Shoes and mops will chip the paint at the foot of our control cabinet. Design a strip that protects its three outer faces there.

Take the middle of the front face, at the cabinet's foot, as datum. The front face is flat and 490 wide. At each end the wall turns back by 26° and runs on for 217 to the next corner, which turns by a further 64°. The wall is 2.5 mm sheet steel, bent to an outside radius of 6.5. The foot stands on a flat deck. Nothing else is fixed to these faces in the lowest 900 mm.

The strip should follow the wall closely, so that dust and dirt don't gather behind it. The cabinet is welded first and painted afterwards. One per vehicle, six a year.

The strip only has to take scuffs and follow the wall, so 2 mm DC01 sheet is enough: cut by laser and folded twice, with no tool of its own.

Both bends turn 26°, and their inside radius is 6.5, the same as the wall's outside radius. The strip therefore lies flat on all three faces instead of standing off at the corners. It is welded to the wall before painting, and one coat covers both; screws would have left heads to catch a mop.

It is 55 high and starts right at the deck. Each wing runs 205 along its slanted face. The next corner is at 217, and its bend begins about 4 before that, so the strip ends on flat sheet with some 8 to spare. A wing that ran the full length would reach past the start of the bend, where the wall turns away from it, and its end would stand off by some 1.4 and let dirt in behind.

The model, in build123d:

```python
"""Kick strip. x points out of the cabinet's front face and z up from its foot; the origin lies 285 behind the middle of that face."""

import math
from build123d import *

TRIM_T = 2
CABINET_X = 285
CABINET_Y = 440
CABINET_FLAT = 245
CABINET_SLANT = 95
CABINET_T = 2.5
KICK_Z, KICK_WRAP = (0, 55), 205  # the strip along the foot of the three outer faces


def cos(degrees):
    return math.cos(math.radians(degrees))


def sin(degrees):
    return math.sin(math.radians(degrees))


def polar(r, degrees, centre=(0, 0)):
    return centre[0] + r * cos(degrees), centre[1] + r * sin(degrees)


SKETCH_PLANES = {"X": (Plane.YZ, 1), "Y": (Plane.XZ, -1), "Z": (Plane.XY, 1)}


def closed(corners):
    """A face through corners (start, middle or None, end): an arc at each, a line to the next."""
    edges = []
    for (a, middle, b), (c, _, _) in zip(corners, corners[1:] + corners[:1]):
        edges += [Edge.make_three_point_arc(a, middle, b)] if middle is not None else []
        edges += [Edge.make_line(b, c)] if (c - b).length > 1e-6 else []
    face = Face(Wire(edges))
    return face if face.normal_at().Z > 0 else -face


def outline(points):
    """A face through corners (u, v) or (u, v, radius)."""
    at, corners = [Vector(*p[:2]) for p in points], []
    for before, p, after, given in zip(at[-1:] + at, at, at[1:] + at[:1], points):
        a, b, r = (before - p).normalized(), (after - p).normalized(), sum(given[2:])
        half = a.get_angle(b) / 2
        back = r * cos(half) / sin(half)
        corners.append((p + a * back, p + (a + b).normalized() * (r / sin(half) - r) if r else None, p + b * back))
    return closed(corners)


def beside(line, offset):
    """A polyline shifted to its left, and the angle that it turns left at each corner."""
    runs = [math.degrees(math.atan2(b[1] - a[1], b[0] - a[0])) for a, b in zip(line, line[1:])]
    turns = [0, *((b - a + 180) % 360 - 180 for a, b in zip(runs, runs[1:])), 0]
    return [polar(offset / cos(turn / 2), run + turn / 2 + 90, p) for p, run, turn in zip(line, runs[:1] + runs, turns)], turns


def folded(line, t, r):
    """The section of a sheet that lies to the left of a polyline, bent to the inner radius r."""
    left, turns = beside(line, t)
    radius = lambda turn, outer: 0 if not turn else r + t * ((turn > 0) == outer)
    return outline([(*p, radius(a, True)) for p, a in zip(line, turns)] + [(*p, radius(a, False)) for p, a in zip(left, turns)][::-1])


def prism(faces, a, b, axis="Z", mode=Mode.ADD):
    """Extrudes sketches from a to b along an axis; they are drawn in (y, z), (x, z) or (x, y)."""
    plane, sign = SKETCH_PLANES[axis]
    faces = faces if isinstance(faces, list) else [faces]
    extrude([plane.offset(sign * a) * f for f in faces], amount=b - a, dir=plane.z_dir * sign, mode=mode)


SLANT = math.degrees(math.atan2(CABINET_SLANT, CABINET_Y - CABINET_FLAT))


def round_the_front(wrap):
    """The section of a sheet that lies on the cabinet's outer face and reaches so far along both slants."""
    corner = (CABINET_X + TRIM_T, CABINET_FLAT + TRIM_T * math.tan(math.radians(SLANT / 2)))
    half = [polar(wrap, 90 + SLANT, corner), corner]
    return folded([*((x, -y) for x, y in half), *reversed(half)], TRIM_T, 4 + CABINET_T)


with BuildPart() as strip:
    prism(round_the_front(KICK_WRAP), *KICK_Z)

result = strip.part
```
